When a wafer chuck is unscrewed from its seat, something has to keep it from falling and let it slide out sideways. That is this guide; one sits in front of the chuck axis and one behind.

Datum: the seat face, looking down, at the guide's middle, 94 mm from the chuck axis. The chuck has a straight T-slot there: neck 10 mm wide, head 17 mm, ledge 6 mm thick, 10 mm deep in all. The seat plate is 9.5 mm thick and has two 4.5 mm holes, 20 mm each side of the middle along the slot. Its round rim ends 34 mm from the middle.

Chucks weigh up to 10 kg. As one enters, its whole weight can hang on the end of a single guide. The chuck slides on it at each change, in a clean room where worn coatings would shed. 80 a year.

A T-section fills the slot with play: stem 9.5 mm in the 10 mm neck, lip 16 mm in the 17 mm head. The lip starts 6.5 mm below the seat, which leaves the 6 mm ledge half a millimetre. The whole guide is 9 mm high.

304 needs no coating that could wear off under a sliding chuck. The guide is milled from flat bar, stem, lip and threads in one set-up.

It is 100 mm long, so each end reaches 16 mm past the seat's rim and catches the slot early. With 100 N at the very end, 30 mm from the nearer screw, the section through the screw hole sees 3,000 / 89 = 34 MPa, far below yield. The two M4 threads run through stem and lip, so screws from behind the seat get nearly 9 mm of thread and nothing stands below the lip. Seen from below, the corners are rounded to 2 mm.

The part in CadQuery (millimetres):

```python
"""Chuck guide."""

import cadquery as cq

GUIDE_L = 100
GUIDE_HOLES = [(-20, 0), (20, 0)]
STEM_W, STEM_H, LIP_W, GUIDE_H, CORNER_R = 9.5, 6.5, 16, 9, 2

stem = (
    cq.Workplane("XY")
    .box(GUIDE_L, STEM_W, STEM_H, centered=(True, True, False))
    .edges("|Z")
    .fillet(CORNER_R)
)
lip = (
    cq.Workplane("XY", origin=(0, 0, STEM_H))
    .box(GUIDE_L, LIP_W, GUIDE_H - STEM_H, centered=(True, True, False))
    .edges("|Z")
    .fillet(CORNER_R)
)

result = (
    stem.union(lip)
    .faces(">Z")
    .workplane(origin=(0, 0, GUIDE_H))
    .pushPoints(GUIDE_HOLES)
    .hole(4)
)
```
